Each gripper has two identical jaws, each carrying one finger and moving 2 mm outward along x. That makes 6,000 a year. Sizes are for the closed jaw, x from the gripper's axis and z from its base.

- Channel 5.2 mm wide. Guide rods of 2 mm at y ±2.75, z 22.9; side play from 0.01 mm.
- Drive pin 1 x 5 mm, across the jaw at x 1.8, z 20.6, loaded with up to 26 N.
- A blade 2 mm thick on the centre plane drives the pin. Its top rises from z 21.42 to at most 25.22. Its outer edge, at x 3.8 on the pin's level, leans inward by 0.61 mm per mm of height.
- Cover: roof at z 26.17 inside x 1.7, and at 26.45 from there to x 3; end notch from z 18.6. The jaw ends flush at x 11.
- Finger: M2.5 screw at x 8.4, entering 4 mm at most; key 3 x 0.8 mm, seat at z 25.5.
- 10 N along z; 8 N grip 10 mm above the seat.

With a slit, a hollow and grooves on several sides, this shape is dear to mill 6,000 times. I have it metal injection moulded in 420 stainless, finish the finger seat and pin hole soft, then harden it.

The guide tracks are ground last. None of our wheels fits a 2 mm round groove, so each groove has two flat tracks in a vee of 30° a side, which touch the rod on two lines.

The pin sits in a lug 3 mm wide, 1.5 diameters from each end, leaving 1 mm of steel beside the hole. A slit of 2.2 mm clears the blade and follows its sloping edge. It leaves a roof of 0.7 mm under the tail's top at z 26.0, which passes below the cover.

Between lug and thread the underside is hollowed to z 21, which takes out moving weight. The thread keeps about 4.5 mm of length. Only 0.4 mm of steel separates it from each groove; that is the thinnest place.

CAD program (CadQuery, mm):

```python
"""Jaw. One jaw serves both sides."""

from math import atan, cos, radians, sin, tan
import cadquery as cq

HEAD_D = 22
JAW_STROKE = 2
PISTON_STROKE = 3.3
EDGE_BREAK = 0.15
LEAD_IN = 0.3
ROD_D = 2
ROD_Y = 2.75
ROD_Z = 22.9
RODS = [(ROD_Y, ROD_Z), (-ROD_Y, ROD_Z)]
GROOVE_D = 2.2
TRACK_ANGLE = 30
SIDE_PLAY = 0.01  # on the thickest grade; thinner rods and their room in the H7 seats add the rest
TRACK_R = ROD_D / 2 + SIDE_PLAY / 2 * sin(radians(TRACK_ANGLE))
JAW_W = 5
JAW_IN = 0.3
JAW_OUT = HEAD_D / 2
JAW_Z = 18.9
JAW_TOP = 26.3
JAW_CHAMFER = 0.45
LAND_X = 3.25
TAIL_TOP = 26
FINGER_X = 8.4
FINGER_SLOT_W = 3
FINGER_SLOT_DEPTH = 0.8
FINGER_Z = JAW_TOP - FINGER_SLOT_DEPTH
FINGER_THREAD = 2.5  # M2.5 for the finger's screw
FINGER_SINK_D = 2.7
BELLY_Z = 21
BELLY_R = 0.5
BELLY_POCKET_D = 3.2  # under the thread
SLIT_W = 2.2
SLIT_PLAY = 0.2  # round the edge of the blade
DRILL_POINT = 140
PIN_D = 1
PIN_SINK_D = PIN_D + 0.1
PIN_EDGE = 1.5 * PIN_D  # from the pin's centre to each end of its lug on the jaw
PIN_X = JAW_IN + PIN_EDGE
PIN_Z = 20.6
LUG_X = PIN_X + PIN_EDGE
CAM_W = PIN_D + 0.03
CAM_RATIO = JAW_STROKE / PISTON_STROKE
CAM_SLOPE = atan(CAM_RATIO)  # 31.2 degrees from the piston's axis
RUN_ON = 0.5  # keeps the pins off the slots' ends while the buffer gives
CAM_DEPTH = PISTON_STROKE + RUN_ON
HORN_LAP = 0.3  # of the closing flank, beyond the closed pin
HORN_TIP = (PIN_X + CAM_W / 2 * cos(CAM_SLOPE) - HORN_LAP * sin(CAM_SLOPE),
            PIN_Z + CAM_W / 2 * sin(CAM_SLOPE) + HORN_LAP * cos(CAM_SLOPE))
BLADE_TOP = HORN_TIP[1] + LEAD_IN
HORN_W = 1.2


def lean(height, angle):
    """How far a face at that angle leans over that height."""
    return height * tan(radians(angle))


def horn_edge(z):
    """The x of the blade's outer edge at that height. It runs parallel to the slot."""
    return PIN_X + (CAM_W / 2 + HORN_W) / cos(CAM_SLOPE) - (z - PIN_Z) * CAM_RATIO


def jaw_hollows():
    """The slit that takes the driver's blade over its whole stroke, and the pocket under the thread"""
    top = BLADE_TOP + CAM_DEPTH + SLIT_PLAY / 2
    slit = (
        cq.Workplane("XZ")
        .polyline([(0, JAW_Z), (horn_edge(JAW_Z) + SLIT_PLAY, JAW_Z), (horn_edge(top) + SLIT_PLAY, top), (0, top)])
        .close()
        .extrude(SLIT_W / 2, both=True)
    )
    pocket = (
        cq.Workplane("XY", origin=(FINGER_X, 0, JAW_Z))
        .circle(BELLY_POCKET_D / 2)
        .extrude(BELLY_Z - JAW_Z)
    )
    return slit.union(pocket)


def jaw_body():
    """The jaw without its holes."""
    # Block with tail, land, finger slot and lip; it is hollowed below, between the pin's lug and the thread
    body = (
        cq.Workplane("XZ")
        .polyline([(JAW_IN, JAW_Z), (LUG_X, JAW_Z), (LUG_X, BELLY_Z), (FINGER_X, BELLY_Z), (FINGER_X, JAW_Z),
                   (JAW_OUT, JAW_Z), (JAW_OUT, JAW_TOP), (LAND_X, JAW_TOP), (LAND_X, TAIL_TOP), (JAW_IN, TAIL_TOP)])
        .close()
        .extrude(JAW_W / 2, both=True)
        .edges(cq.selectors.BoxSelector((LUG_X - 0.1, -1, JAW_Z - 0.1), (FINGER_X + 0.1, 1, BELLY_Z + 0.1)))
        .fillet(BELLY_R)
        .edges("|Z and >X").chamfer(JAW_CHAMFER)
        .edges("|Z and <X").chamfer(EDGE_BREAK)
        .edges(">Z").chamfer(EDGE_BREAK)
        .edges("<Z and >X").chamfer(EDGE_BREAK)
    )
    half = FINGER_SLOT_W / 2
    finger_slot = (
        cq.Workplane("XZ", origin=(FINGER_X, 0, 0))
        .polyline([(-half, FINGER_Z), (half, FINGER_Z), (half, JAW_TOP - EDGE_BREAK), (half + EDGE_BREAK, JAW_TOP),
                   (-half - EDGE_BREAK, JAW_TOP), (-half, JAW_TOP - EDGE_BREAK)])
        .close()
        .extrude(JAW_W, both=True)
    )
    body = body.cut(finger_slot).cut(jaw_hollows())

    # Guide grooves, with a lead-in at each end
    apex = TRACK_R / sin(radians(TRACK_ANGLE))
    mouth = lean(apex, TRACK_ANGLE)
    track = (
        cq.Workplane("YZ", origin=(0, ROD_Y, ROD_Z))
        .polyline([(-apex, 0), (0, -mouth), (0, mouth)])
        .close()
        .extrude(HEAD_D)
    )
    groove = (
        cq.Workplane("YZ", origin=(0, ROD_Y, ROD_Z))
        .circle(GROOVE_D / 2)
        .extrude(HEAD_D)
        .intersect(track)
    )
    body = body.cut(groove).cut(groove.mirror("XZ"))
    for x, inward in ((JAW_IN, 1), (JAW_OUT, -1)):
        for y, z in RODS:
            body = body.cut(cq.Workplane(obj=cq.Solid.makeCone(
                GROOVE_D / 2 + LEAD_IN / 3, GROOVE_D / 2 - LEAD_IN, 4 * LEAD_IN / 3,
                cq.Vector(x, y, z), cq.Vector(inward, 0, 0))))
    return body


jaw = (
    jaw_body()
    .copyWorkplane(cq.Workplane("XY", origin=(0, 0, FINGER_Z)))
    .pushPoints([(FINGER_X, 0)])
    .cskHole(FINGER_THREAD, FINGER_SINK_D, DRILL_POINT)
    # Seat of the drive pin, H7 for a push fit
    .copyWorkplane(cq.Workplane("ZX", origin=(0, JAW_W / 2, 0)))
    .pushPoints([(PIN_Z, PIN_X)])
    .cskHole(PIN_D, PIN_SINK_D, 90)
)

result = jaw
```
